An alternator rectifier's stack is held together by this part, and the mounting screw later passes through it. Datum: a seat in the earthed aluminium lug, z 0, with z up through the stack. Sizes in mm.

- Below the seat the lug's hole widens from 5.6 to 6 across, down to z −6.1. There it opens into a recess about 12.5 across. The housing's face is at z −8.8 and must not be touched.
- Above the seat come plastic parts with holes of 8.2, a washer with a bore of 8, and disc springs, 16 by 8.2. The top spring's inner edge must be held at z 28.9, against 0.8 kN.
- An M4 screw goes through from above and pulls with 3.1 kN. None of that may reach the plastic parts.
- The lower end is closed in the stack, with access from both ends.
- 400,000 a year.

The screw's force needs its own metal path, so the rivet is a stepped tube that also works as a strut. It is cold formed from C10C steel, turned at the tail and zinc plated.

- The body is 7.9 mm across, which passes the washer, with a 4.3 mm bore for the screw. It ends in a shoulder on the seat. With the springs pushing back, the screw loads it with 3.1 − 0.8 = 2.3 kN: 67 MPa in the body and 105 MPa on the aluminium.
- The flange is 11 mm across and 1.2 mm thick. The springs bear on it close to its root, which keeps its bending small.
- The tail is turned to 5.5 mm. Its 0.6 mm wall is thin enough to roll out to 8 mm, yet holds the springs' 0.8 kN at 87 MPa until the screw is in.
- The rolled end is 0.7 mm thick and stays 2 mm short of the housing.

The part in CadQuery (millimetres):

```python
"""Tubular rivet, drawn with its tail rolled over. Here z 0 is the underside of the flange, 28.9 above the seat in the lug."""

import cadquery as cq

EDGE = 0.5  # radius or chamfer of outer edges
LUG_T = 10
SPACER_T = 4.5
PLUS_PARTING = -LUG_T
MINUS_PARTING = PLUS_PARTING - SPACER_T
EARTH_FACE = MINUS_PARTING - LUG_T
RIVET_D, RIVET_TAIL, RIVET_BORE, RIVET_EDGE = 7.9, 5.5, 4.3, 0.1
RIVET_FLANGE, RIVET_FLANGE_T, RIVET_ROLL, RIVET_ROLL_T = 11, 1.2, 8, 0.7
SEAT_DEPTH = 1.2  # of the pocket for the rivet's shoulder and the spacer's spigot
RECESS_DEPTH = 2.7
WASHER_T = 1
SPRING_FREE = 1.25
SPRINGS, SPRING_H = 4, SPRING_FREE - 0.2  # in series they press the mouldings with 0.8 kN, 0.6 from solid and 0.8 from slack
PAN_BACK = 6
WALL = 2
SPRING_SEAT = PAN_BACK + WALL + WASHER_T
RIVET_SEAT = SPRING_SEAT + SPRINGS * SPRING_H


def rivet_profile():
    """Outside of the half section, from the root of the tail to the top of the flange."""
    body, flange, shoulder = RIVET_D / 2, RIVET_FLANGE / 2, MINUS_PARTING - SEAT_DEPTH - RIVET_SEAT
    return [(RIVET_TAIL / 2, shoulder), (body - RIVET_EDGE, shoulder), (body, shoulder + EDGE), (body, 0),
            (flange, 0), (flange, RIVET_FLANGE_T - EDGE), (flange - EDGE, RIVET_FLANGE_T)]


bore, grip = RIVET_BORE / 2, EARTH_FACE + RECESS_DEPTH - RIVET_SEAT
rivet = (
    cq.Workplane("XZ")
    .polyline([(bore, grip - RIVET_ROLL_T), (RIVET_ROLL / 2, grip - RIVET_ROLL_T), (RIVET_ROLL / 2, grip), (RIVET_TAIL / 2, grip),
               *rivet_profile(), (bore, RIVET_FLANGE_T)])
    .close()
    .revolve(360, (0, 0, 0), (0, 1, 0))
    .faces("<Z").edges().fillet(0.8 * RIVET_ROLL_T)
)

result = rivet
```
